- The turning member of a servo motor's holding brake, clamped between a fixed plate and an armature.
- Datum: the plate's rear face on the shaft axis, z rearward.
- Plate: steel, z −2.5 to 0, bore Ø33.
- Armature: steel, 3.5 mm thick, bore Ø16. The magnet's pole face lies at z 6.7; with the brake on, 0.2 mm must remain between the two.
- Three fixed spacers of Ø4.5 stand on a Ø46 circle.
- Hub: 22 mm square with R3.5 corners, z −9.2 to 0.8, chamfered at the rear. The disc must slide on it freely and is fitted from the rear.
- Springs press with 153 N; hold 1.3 N m with worn or damp faces.
- Released, it turns at up to 6,000 rpm; about 100 °C, dry.
- Quantity: 20,000 yearly.

Thickness comes first: 6.7 − 3.5 − 0.2 = 3 mm across the linings. It sets the brake's gap, so both faces are turned after pressing.

The spacers leave a 41.5 mm circle; 40 mm outside clears them by 0.75 mm. With the lining's inside at 33 mm the mean radius is 18.25 mm, and 1.3 N m needs a friction of 1.3/(2 × 153 × 0.01825) = 0.23. A phenolic friction compound at about 0.35 has room for bad days. Inside the linings both faces are relieved by 0.3 mm, so that only the rings rub.

The hub ends 0.8 mm inside the disc, too little to drive on. A boss of 31.6 mm therefore reaches 5 mm forward through the plate, with 0.7 mm of air round it and about 1.6 mm of wall over the square's corners.

The blank is hot-pressed and its square broached with 0.08 mm of play across flats. A flared mouth on the boss finds the hub; it thins the wall there to about 0.9 mm.

The part in FreeCAD (millimetres):

```python
"""Friction disc. Two linings, and a boss that reaches through the plate to drive on 5 mm of the hub."""

import math
import FreeCAD as App
import Part
from FreeCAD import Vector

DISC_T = 3
DISC_D, LINING_BORE, DISC_RELIEF, DISC_BOSS_D, DISC_BOSS_L, DISC_LEAD_IN = 40, 33, 0.3, 31.6, 5, 0.7
HUB_AF = 22
HUB_R = 3.5
HUB_PLAY = 0.08


def half_section(points):
    """A closed (r, z) outline to revolve about Z."""
    corners = [Vector(r, 0, z) for r, z in points]
    return Part.Face(Part.makePolygon(corners + corners[:1]))


def rounded_outline(sizes, z, grow=0):
    width, length, radius = sizes
    x, y = width / 2 + grow, length / 2 + grow
    r = radius + grow
    cx, cy = x - r, y - r
    k = r * math.sqrt(0.5)
    edges = [
        Part.LineSegment(Vector(-cx, -y, z), Vector(cx, -y, z)),
        Part.Arc(Vector(cx, -y, z), Vector(cx + k, -cy - k, z), Vector(x, -cy, z)),
        Part.LineSegment(Vector(x, -cy, z), Vector(x, cy, z)),
        Part.Arc(Vector(x, cy, z), Vector(cx + k, cy + k, z), Vector(cx, y, z)),
        Part.LineSegment(Vector(cx, y, z), Vector(-cx, y, z)),
        Part.Arc(Vector(-cx, y, z), Vector(-cx - k, cy + k, z), Vector(-x, cy, z)),
        Part.LineSegment(Vector(-x, cy, z), Vector(-x, -cy, z)),
        Part.Arc(Vector(-x, -cy, z), Vector(-cx - k, -cy - k, z), Vector(-cx, -y, z)),
    ]
    return Part.Wire([e.toShape() for e in edges])


HUB_SQUARE = (HUB_AF, HUB_AF, HUB_R)

lining, rim, boss, d, play = LINING_BORE / 2, DISC_D / 2, DISC_BOSS_D / 2, DISC_RELIEF, HUB_PLAY / 2
front = [(0, -DISC_BOSS_L), (boss - 0.1, -DISC_BOSS_L), (boss, d), (lining - d, d), (lining, 0), (rim, 0)]
back = [(rim - 0.1, DISC_T), (lining, DISC_T), (lining - d, DISC_T - d), (0, DISC_T - d)]
disc = half_section(front + back).revolve(Vector(0, 0, 0), Vector(0, 0, 1), 360)

bore = Part.Face(rounded_outline(HUB_SQUARE, -DISC_BOSS_L, play)).extrude(Vector(0, 0, DISC_BOSS_L + DISC_T))
lead_in = Part.makeLoft(
    [rounded_outline(HUB_SQUARE, z - DISC_BOSS_L, play + DISC_LEAD_IN - z) for z in (0, 2 * DISC_LEAD_IN)],
    True,
    True,
)

result = disc.cut(bore).cut(lead_in)
Part.show(result)
```
